- 300 a year, for a shaft that turns at up to 4,000 rpm in two ball bearings.
- The part sets the distance between the two inner rings: 18.4 mm, face to face.
- Datum: the outer bearing's face. That ring has a 15 mm bore with 1 mm corners and is 23.6 mm outside. The ring at 18.4 has a 17 mm bore with 0.6 mm corners and is 24.4 mm outside.
- The shaft between them measures up to 17.01 mm and slides through during assembly.
- A standing ring with a 23 mm bore surrounds the part from 3.8 to 7.8.
- While the shaft is pressed in, the part backs one bearing with up to about 4 kN.
- It stands in air, at up to 90 °C.

The room between the shaft and the standing ring sets the wall, and the press force checks it. With 22 mm outside and 17.1 mm inside, the ends bear on the smaller-cornered ring from 18.2 to 21.6 mm, about 106 mm². At 4 kN that is 38 MPa, light for 304 stainless.

The outside leaves 0.5 mm to the standing ring. The bore leaves about 0.05 mm round the shaft, so the sleeve slides on freely yet runs nearly centred.

It is turned from tube, parted off and faced to 18.4 mm, because both faces locate bearings. Chamfers of 0.2 mm keep burrs off those faces and help the shaft in. Stainless needs no plating, which would alter the length.

CAD program (FreeCAD, mm):

```python
"""Inner spacer."""

import FreeCAD as App
import Part
from FreeCAD import Vector

BREAK = 0.2
AIR_L = 30
FLANGE_T = 15
VACUUM_L = 30
LIP_T = 2
RECESS_DEPTH = 6
MOUNT_Z = AIR_L + FLANGE_T
HOUSING_L = MOUNT_Z + VACUUM_L
RECESS_Z = HOUSING_L - RECESS_DEPTH
LIP_Z = RECESS_Z - LIP_T
TEETH = 8
TOOTH_W = 0.3
TOOTH_GROOVE_W = 0.7
MAGNET_T = 2
TOOTH_PITCH = TOOTH_W + TOOTH_GROOVE_W
POLE_W = TEETH * TOOTH_PITCH - TOOTH_GROOVE_W
POLE_Z = LIP_Z - 2 * POLE_W - MAGNET_T
LOCATING_BORE = 17
LOCATING_W = 12
BEARING_W = 13
POLE_SPACER_L = 1.6
STACK_PLAY = 0.4  # so that neither clamp nor thrust reaches the magnet
SLEEVE_D, SLEEVE_BORE = 22, LOCATING_BORE + 0.1  # inner spacer
OUTER_BEARING_Z = 5
WAVE_Z = OUTER_BEARING_Z + BEARING_W
SHOULDER_Z = POLE_Z - POLE_SPACER_L - STACK_PLAY
INNER_BEARING_Z = SHOULDER_Z - LOCATING_W
SLEEVE_L = INNER_BEARING_Z - WAVE_Z

bore = SLEEVE_BORE
d = SLEEVE_D
length = SLEEVE_L
edge = BREAK

ring = Part.makeCylinder(d / 2, length).cut(Part.makeCylinder(bore / 2, length))
ring = ring.makeChamfer(edge, [e for e in ring.Edges if isinstance(e.Curve, Part.Circle)])

result = ring
Part.show(result)
```
